The power supply of a small robot chair hangs on the back of its 6 mm rear wall, out of reach of fingers. Datum: case centre on the wall, seen from behind; x right, y up, z away from the wall.
- Room: 220 wide, 130 high, 40 deep. The wall has 3.2 holes at x ±85, y ±45, for 2.9 mm screws from its front.
- Contents: a pack 73 × 69 × 19 that lifts out by hand, on an 8 mm soft pad squeezed to 6; its XT30 plug; two converters, 52 × 26 and 43 × 21, each with two diagonal holes 3 from its edges.
- On top, within reach: a rocker switch (cut-out 19.4 × 13), an M12 fuse holder and an M8 charge socket.
- Leads: two through the wall at (0, 36), in a grommet 11 across; one out upward; two out to the left.
- A flat lid closes the open side. 30 a year.

The pack, its pad and the 2 mm base set the depth: 2 + 6 + 19 = 27 mm. Pack and converters lie side by side, which gives 180 by 100 mm. At 30 a year I print it in PETG, base down and open side up.

The corners are solid pillars with 2.4 mm holes right through, so the wall screws enter from one end and the lid's from the other. Short ribs hold the pack with 0.5 mm of play and leave gaps for fingers. Converters stand on bosses 4 mm above the base, and a cradle locates the fixed half of the plug. Its slot is open at both ends, so that half is fixed in it with hot-melt glue, or it would slide out when the pack is unplugged.

Switch, fuse and socket share the top wall. The two round holes end in 45 degree flanks and a short bridge, so they print without support. The switch's cut-out is open towards the lid, which avoids a 19 mm bridge; the lid has to fill that gap. Notches 5 mm wide in the rim let leads out at top and left, and a 12 mm hole in the base clears the grommet.

The model, in CadQuery:

```python
"""Battery case."""

import cadquery as cq

LEAD_HOLE, BATTERY_HOLE = 8, (0, 186)
PACK = (73, 69, 19)
PACK_X = 39
PACK_PLAY = 0.5
PAD_SQUEEZED = 6
CASE_SIZE, CASE_Z, CASE_WALL, CASE_CORNER, RIB_HEIGHT = (180, 100), 150, 2, 5, 19
CASE_DEPTH = CASE_WALL + PACK[2] + PAD_SQUEEZED
CASE_HOLES, CASE_PILOT = (CASE_SIZE[0] - 2 * CASE_CORNER, CASE_SIZE[1] - 2 * CASE_CORNER), 2.4
PACK_Y = (PACK[1] - CASE_SIZE[1]) / 2 + CASE_WALL
PANEL_Z, SWITCH_X, FUSE_X, JACK_X = (CASE_DEPTH + CASE_WALL) / 2, -67, -44, -24
FUSE_HOLE, SWITCH_HOLE, JACK_HOLE = 12.4, (19.4, 13), 8.4  # M12 holder, 19 x 13 rocker, M8 socket
LEAD_NOTCH, MODEM_NOTCH_X, STOP_NOTCH_Y = 5, -9, 24
XT30 = (10.2, 5.2, 8)
XT30_AT = (30, 36)
CRADLE = 14
CONVERTERS, CONVERTER_SEAT = {"motor": ((52, 26), (-46, 2)), "modem": ((43, 21), (-46, -29))}, 6  # size, place
ON_FACE = (True, True, False)


def corners(size, centre=(0, 0)):
    return [(centre[0] + i * size[0] / 2, centre[1] + j * size[1] / 2) for i in (-1, 1) for j in (-1, 1)]


def converter_holes(size, centre=(0, 0)):
    return corners((size[0] - 6, size[1] - 6), centre)[1:3]


width, height = CASE_SIZE
case = cq.Workplane("XY").box(width, height, CASE_DEPTH, centered=ON_FACE).edges("|Z").fillet(CASE_CORNER)
posts = cq.Workplane("XY").pushPoints(corners(CASE_HOLES)).circle(CASE_CORNER - 1).extrude(2 * CASE_DEPTH)
cavity = (
    cq.Workplane("XY", origin=(0, 0, CASE_WALL))
    .box(width - 2 * CASE_WALL, height - 2 * CASE_WALL, CASE_DEPTH, centered=ON_FACE)
    .edges("|Z")
    .fillet(CASE_CORNER - CASE_WALL)
    .cut(posts)
)
case = case.cut(cavity)

# ribs round the pack, with room for fingers between them
ribs = (
    cq.Workplane("XY")
    .pushPoints(corners((PACK[0] + 2 * PACK_PLAY + CASE_WALL, 44), (PACK_X, PACK_Y)))
    .rect(CASE_WALL, 10)
    .extrude(RIB_HEIGHT)
)
end_rib = (
    cq.Workplane("XY")
    .center(PACK_X, PACK_Y + PACK[1] / 2 + PACK_PLAY + CASE_WALL / 2)
    .rect(20, CASE_WALL)
    .extrude(RIB_HEIGHT)
)
case = case.union(ribs).union(end_rib)

# cradle for the battery socket
cradle = (
    cq.Workplane("XY")
    .box(XT30[2] - 1, XT30[0] + 0.2 + 2 * CASE_WALL, CRADLE + XT30[1], centered=ON_FACE)
    .cut(
        cq.Workplane("XY", origin=(0, 0, CRADLE))
        .box(XT30[2], XT30[0] + 0.2, RIB_HEIGHT, centered=ON_FACE)
    )
    .translate((XT30_AT[0] - XT30[2] / 2, XT30_AT[1], 0))
)
case = case.union(cradle)

seats = [point for size, at in CONVERTERS.values() for point in converter_holes(size, at)]
case = (
    case.union(cq.Workplane("XY").pushPoints(seats).circle(2.8).extrude(CONVERTER_SEAT))
    .cut(cq.Workplane("XY").pushPoints(seats).circle(0.9).extrude(CASE_DEPTH))
    .cut(cq.Workplane("XY").pushPoints(corners(CASE_HOLES)).circle(CASE_PILOT / 2).extrude(CASE_DEPTH))
    .cut(
        cq.Workplane("XY")
        .center(-BATTERY_HOLE[0], BATTERY_HOLE[1] - CASE_Z)
        .circle(LEAD_HOLE / 2 + 2)
        .extrude(CASE_DEPTH)
    )
)

notches = (
    cq.Workplane("XY", origin=(0, 0, CASE_DEPTH))
    .pushPoints([(MODEM_NOTCH_X, height / 2), (-width / 2, STOP_NOTCH_Y)])
    .rect(LEAD_NOTCH, LEAD_NOTCH)
    .extrude(-LEAD_NOTCH)
)
case = case.cut(notches)

for x, d in ((FUSE_X, FUSE_HOLE), (JACK_X, JACK_HOLE)):
    panel = cq.Workplane("XZ", origin=(x, height / 2, PANEL_Z))
    # the flank that is printed last rises at 45 degrees to a short bridge
    flank = (
        panel.polyline([(-0.35 * d, 0.35 * d), (-0.2 * d, d / 2 + 0.1), (0.2 * d, d / 2 + 0.1), (0.35 * d, 0.35 * d)])
        .close()
        .extrude(CASE_WALL)
    )
    case = case.cut(panel.circle(d / 2).extrude(CASE_WALL)).cut(flank)

# the switch's cut-out, which a tongue of the lid closes
case = case.cut(
    cq.Workplane("XY", origin=(SWITCH_X, height / 2, PANEL_Z - SWITCH_HOLE[1] / 2))
    .box(SWITCH_HOLE[0], 3 * CASE_WALL, CASE_DEPTH, centered=ON_FACE)
)

result = case
```
